- Keeps two guide rods in a wall, and comes off with a hand tool when they need changing.
- Datum: midway between the rods' axes, on the wall's outer face.
- The rods are 25 mm, at ±36 mm. Each has its upper part cut back to 0.5 mm inside the face. The lower part stands out 4 mm and ends in a flat 1 mm above the axis. The flats must also be kept from turning.
- The wall has two M6 threads, at ±36 mm and 22 mm up. It ends at ±62.5 mm.
- Each rod may push outward with 2 kN in an earthquake.
- 250 a year, used indoors.

A straight strip does both jobs. Its lower edge sits 0.5 mm above the rods' flats, so they cannot turn, and its face covers the cut-back upper parts, so they cannot come out.

Thickness follows from the push. If it lands right at the lower edge, it acts 20.5 mm below the screw: 2,000 × 20.5 = 41 N·m for each half of the strip. Beside the hole, 6 mm plate has 48.4 × 6² / 6 = 290 mm³, which gives 141 MPa. At 4 mm it would be 318 MPa, and S235 would bend open.

The strip is 110 × 32 mm, which covers both rods and stays inside the wall's ends. It is laser-cut with two 6.6 mm holes, 72 mm apart. Paint is kept off the washers' seats.

The model, in build123d:

```python
"""Lock plate. It keeps two guide rods in the wall, and unscrews so that they can be changed.

The origin is the middle of its lower edge, on the wall's outer face, 1.5 mm above the rods' axes. Y runs up, Z out from the wall.
"""

from build123d import *

BODY_Z = 135
ROD_PITCH = 72
ROD_RISE = 31
ROD_Z = BODY_Z + ROD_RISE
ROD_FLAT = 1  # the step's floor, above the axis
KEEPER_LENGTH = 110
KEEPER_GAP = 0.5
KEEPER_Z = ROD_Z + ROD_FLAT + KEEPER_GAP
LOCK_PLATE_HEIGHT = 32
LOCK_PLATE_THICKNESS = 6
LOCK_SCREW_Z = ROD_Z + 22
LOCK_SCREW_HOLE = 6.6
ON_BASE = (Align.CENTER, Align.MIN)


def pair(pitch, y=0):
    """Two places, a pitch apart along X."""
    return [(-pitch / 2, y), (pitch / 2, y)]


with BuildPart() as plate:
    with BuildSketch():
        Rectangle(KEEPER_LENGTH, LOCK_PLATE_HEIGHT, align=ON_BASE)
    extrude(amount=LOCK_PLATE_THICKNESS)
    with Locations(*pair(ROD_PITCH, LOCK_SCREW_Z - KEEPER_Z)):
        Hole(LOCK_SCREW_HOLE / 2)

result = plate.part
```
